Design the lid of the drone's body. It keeps spray and rinse water off the electronics, and a satellite receiver must see the sky through it. It carries no flight load, but people will lean on it.

Datum: body centre, z = 0 on the arms' axes, nose toward -y. The lower shell's rim lies at z = 0, with corners at (±64, ±132) and (±114, ±80), rounded 24 mm, and (±121, 0), rounded 200 mm. Its rebate starts 1.2 mm in from the outside and is 2.1 mm deep. M3 screws come up through it at (±59, ±116), reaching 5.5 mm above z = 0.

Inside, an octagonal frame rises to z = 19. It is 215 mm across its front, rear and side flats, and 252 mm across the diagonal ones. Its top has an octagonal window in the middle, 117 mm across, in which a flight controller 39 mm wide and 58 mm long stands up to z = 12. Four 32 mm arms leave on the diagonals. Each has a rubber ring that needs a 38 mm hole in a 2.4 mm wall, whose outer face is 140.4 mm from the centre. We build 3,000 a year.

A receiver under the lid rules out metal and carbon. PC-ABS is tough enough for leaning hands, and at this volume it is injection moulded.

The wall is 2.4 mm throughout, the same as the rubber rings need. The crown stands at z = 22.5, so its underside clears the frame by 1.1 mm. If someone leans on it, it soon rests on the frame round the window. Over the window the crown bears the hand alone, 8.1 mm above the flight controller. Take it there as a loose disc 125 mm across, of 2,300 MPa, under 300 N from a palm 80 mm wide. Bending alone would let it sink 13 mm, but a plate that sinks so far also stretches: w/t + 0.27 (w/t)³ = 13 / 2.4 gives w = 5.4 mm. With the 1.1 mm down to the frame that makes 6.5 mm, so it stays off the controller. Sides with 3° of draft and a 12 mm top edge let it leave the mould and shed water.

The parting runs along the rim and round the four half-openings, so no slides are needed. Round shoulders of 25.5 mm radius bring the wall out to each ring. A lip 2 mm deep drops into the lower shell's rebate with 0.1 mm of play and turns water away.

Four 8.6 mm bosses take brass M3 inserts, so the lid can be opened many times. Two ribs under the crown are 1.4 mm thick, thin enough not to sink the outer face. They reach down to z = 17.1, inside the frame's window.

The part in CadQuery (millimetres):

```python
"""Upper shell."""

import math
import cadquery as cq

DRAFT = 1
CONTROLLER = (39, 58, 15)
SHELL_PLAN = [(64, -132, 24), (114, -80, 24), (121, 0, 200), (114, 80, 24), (64, 132, 24)]
SHELL_TOP = 22.5
SHELL_EDGE_R = 12
SHELL_WALL = 2.4
SHELL_DRAFT = 3
LIP_H = 2
LIP_PLAY = 0.1
ROOT_R, ROOT_END, ROOT_HOLE_R = 25.5, 141, 19  # the round shoulders at the four arms
ROOT_PROFILE = [(62, 19), (116, ROOT_R - 0.5), (ROOT_END - 0.8, ROOT_R, 3), (ROOT_END, 0)]
SHELL_SCREWS = [(x, y) for x in (-59, 59) for y in (-116, 116)]
SHELL_INSERT_D, SHELL_INSERT_L, SHELL_BOSS_D = 4, 5.7, 8.6
ARM_ANGLES = (45, 135, 225, 315)


def slope(angle):
    return math.tan(math.radians(angle))


def both_sides(points):
    """An outline from its half on +x."""
    return [*points, *((-p[0], *p[1:]) for p in reversed(points) if p[0])]


def centred(w, h):
    return [(-w / 2, -h / 2), (w / 2, -h / 2), (w / 2, h / 2), (-w / 2, h / 2)]


def outline(points, z=0, inset=0):
    """A closed wire through points (x, y) or (x, y, corner radius), drawn smaller all round by inset."""
    flat = [cq.Vector(p[0], p[1], z) for p in points]
    up = cq.Vector(0, 0, 1)
    corners = []
    for before, here, after in zip(flat[-1:] + flat, flat, flat[1:] + flat[:1]):
        a, b = (up.cross(edge.normalized()) for edge in (here - before, after - here))
        corners.append(here + (a + b) * (inset / (1 + a.dot(b))))
    face = cq.Face.makeFromWires(cq.Wire.makePolygon(corners, close=True))
    for at, p in zip(corners, points):
        if len(p) > 2:
            corner = min(face.Vertices(), key=lambda v: (v.Center() - at).Length)
            face = face.fillet2D(p[2] - inset, [corner])
    return face.outerWire()


def drafted(points, z0, z1, draft=DRAFT, inset=0):
    """The outline at z0, drawn to z1 with draft."""
    end_inset = inset + abs(z1 - z0) * slope(draft)
    prism = cq.Solid.makeLoft([outline(points, z0, inset), outline(points, z1, end_inset)], True)
    return cq.Workplane(obj=prism)


def bosses(d, z0, z1, draft=DRAFT):
    """Round bosses or cored holes at the screws, d across at z0, with draft toward z1."""
    height = abs(z1 - z0)
    cone = cq.Solid.makeCone(
        d / 2,
        d / 2 - height * slope(draft),
        height,
        cq.Vector(0, 0, z0),
        cq.Vector(0, 0, math.copysign(1, z1 - z0)),
    )
    return cq.Workplane().pushPoints(SHELL_SCREWS).eachpoint(lambda loc: cone.moved(loc))


def arm_root(inset):
    """A round shoulder of a shell, along X."""
    (x0, r0), (x1, r1), (x2, r2, edge), (x3, _) = ROOT_PROFILE
    profile = outline(
        [(x0, 0), (x0, r0 - inset), (x1, r1 - inset), (x2 - inset, r2 - inset, edge - inset), (x3 - inset, 0)]
    )
    return cq.Workplane().add(profile).toPending().revolve(360, (0, 0, 0), (1, 0, 0))


def lid_form(inset):
    """The upper shell as one solid, smaller by inset."""
    form = (
        drafted(both_sides(SHELL_PLAN), 0, SHELL_TOP - inset, SHELL_DRAFT, inset)
        .faces(">Z")
        .edges()
        .fillet(SHELL_EDGE_R - inset)
    )
    root = arm_root(inset)
    for angle in ARM_ANGLES:
        form = form.union(root.rotate((0, 0, 0), (0, 0, 1), angle))
    return form.intersect(cq.Workplane().box(300, 300, 60, centered=(True, True, False)))


plan, ceiling = both_sides(SHELL_PLAN), SHELL_TOP - SHELL_WALL

# runs inside the lower shell's rim, from shoulder to shoulder
lip = (
    cq.Workplane()
    .add(outline(plan, inset=SHELL_WALL / 2 + LIP_PLAY))
    .add(outline(plan, inset=SHELL_WALL))
    .toPending()
    .extrude(-LIP_H)
    .cut(cq.Workplane().polarArray(ROOT_END, 45, 360, 4).box(2 * ROOT_R, 2 * ROOT_R + 4, 4 * LIP_H))
)

shell = (
    lid_form(0)
    .cut(lid_form(SHELL_WALL))
    .union(lip)
    .union(bosses(SHELL_BOSS_D, ceiling + 0.5, 0, 0.6))
    .cut(cq.Workplane().pushPoints(SHELL_SCREWS).circle(SHELL_INSERT_D / 2).extrude(SHELL_INSERT_L + 1))
    .cut(bosses(SHELL_INSERT_D - 0.3, SHELL_INSERT_L + 1, ceiling - 1, 0.6))
)

# ribs under the crown
rib = drafted(centred(CONTROLLER[1], SHELL_WALL * 0.6), ceiling + 0.5, ceiling - 3)
for y in (-CONTROLLER[0], CONTROLLER[0]):
    shell = shell.union(rib.translate((0, y, 0)))

arm_opening = cq.Workplane("YZ", origin=(ROOT_END - 12, 0, 0)).circle(ROOT_HOLE_R).extrude(13)
for angle in ARM_ANGLES:
    shell = shell.cut(arm_opening.rotate((0, 0, 0), (0, 0, 1), angle))

result = shell
```
